- The middle reduction, 4:1, in the spur gear trains of a robot's wrist.
- Driven by a hardened 17-tooth pinion, module 1.25, 20 degrees, 13 mm wide, at 53.125 mm between centres.
- Sits on a ground 12.03 mm shaft seat that has a 4 × 4 × 10 mm key, against a shoulder.
- Peak torque 24 N m in both directions, up to 350 rpm, in grease.
- Play in this mesh shows at the tool, so the teeth must be accurate.
- Room: 47 mm radius round the shaft, and 14 mm along it between the next wheel and the cover. In one of the two trains a round spacer, 57 mm in diameter, reaches into that room; its axis is 73.125 mm from the shaft's.
- Two in each robot, 3,000 a year.

Four times 17 teeth is 68, so the pitch circle is 85 mm and the tip 87.5 mm, 3 mm inside the room. The spacer comes closer: 73.125 − 28.5 − 43.75 leaves 0.9 mm, which is enough between two round parts that run in ball bearings. A plain disc 12 mm wide leaves 1 mm on each side.

At 24 N m the teeth carry 24 / 0.0425 = 565 N. The load reverses all day against a hardened pinion, so I use 16MnCr5: turned, broached, hobbed and carburised. Bore and flanks are ground afterwards, because hardening distorts them and the play depends on them.

The key alone would be heavily loaded: 24 / 0.006 = 4 kN on a side face of about 9 mm². The 12.00 mm bore is therefore pressed on the 12.03 mm seat. The pressure is about 206,000 × 0.03 / 24 = 257 MPa, and with friction of 0.12 it holds some 70 N m, on the 11 mm between the bore's chamfers and without the keyway's 4 mm of the circumference. The key is a second safeguard.

The model, in CadQuery:

```python
"""Second wheel."""

import math
import cadquery as cq


class Teeth:
    def __init__(self, module, count, start, end, backlash=0.01):
        self.module = module
        self.count = count
        self.start = start
        self.end = end
        self.backlash = backlash  # off each tooth, as ground

    @property
    def tip(self):
        return self.module * (self.count + 2)


def polar(radius, angle):
    return radius * math.cos(math.radians(angle)), radius * math.sin(math.radians(angle))


KEY = {12: (4, 4, 2.5)}  # DIN 6885 by shaft: width, height, depth in the shaft
FACE = 12
SECOND_TEETH = Teeth(1.25, 68, 0, FACE)
WHEEL_SEAT = 12
EDGE = 0.5


def hob(blank, teeth):
    """Cuts involute gaps, 20 degrees, with a tooth on +x."""
    m, count = teeth.module, teeth.count
    pitch = m * count / 2
    base, root, beyond = pitch * math.cos(math.radians(20)), pitch - 1.25 * m, pitch + 1.1 * m
    involute = lambda r: math.tan(math.acos(base / r)) - math.acos(base / r)
    half_gap = lambda r: math.degrees((math.pi * m / 2 + teeth.backlash) / (2 * pitch) + involute(r) - involute(pitch))
    radii = [root + (beyond - root) * f for f in (0, 0.15, 0.4, 0.7, 1)]
    gap = (
        cq.Workplane("XY", origin=(0, 0, teeth.start))
        .spline([polar(r, half_gap(r)) for r in radii])
        .lineTo(beyond + m, 0)
        .lineTo(*polar(beyond, -half_gap(beyond)))
        .spline([polar(r, -half_gap(r)) for r in reversed(radii)])
        .close()
        .extrude(teeth.end - teeth.start)
        .val()
    )
    gaps = cq.Workplane("XY").polarArray(0, 180 / count, 360, count).eachpoint(lambda place: gap.moved(place))
    return blank.cut(gaps)


def keyway_top(shaft):
    _, high, deep = KEY[shaft]
    return shaft / 2 + high - deep + 0.3


def keyway(shaft, length):
    return cq.Workplane("XY").box(keyway_top(shaft), KEY[shaft][0], length, centered=(False, True, False))


blank = (
    cq.Workplane("XY")
    .circle(SECOND_TEETH.tip / 2)
    .circle(WHEEL_SEAT / 2)
    .extrude(FACE)
    .edges("<Z or >Z")
    .chamfer(EDGE)
    .cut(keyway(WHEEL_SEAT, FACE))
)

result = hob(blank, SECOND_TEETH)
```
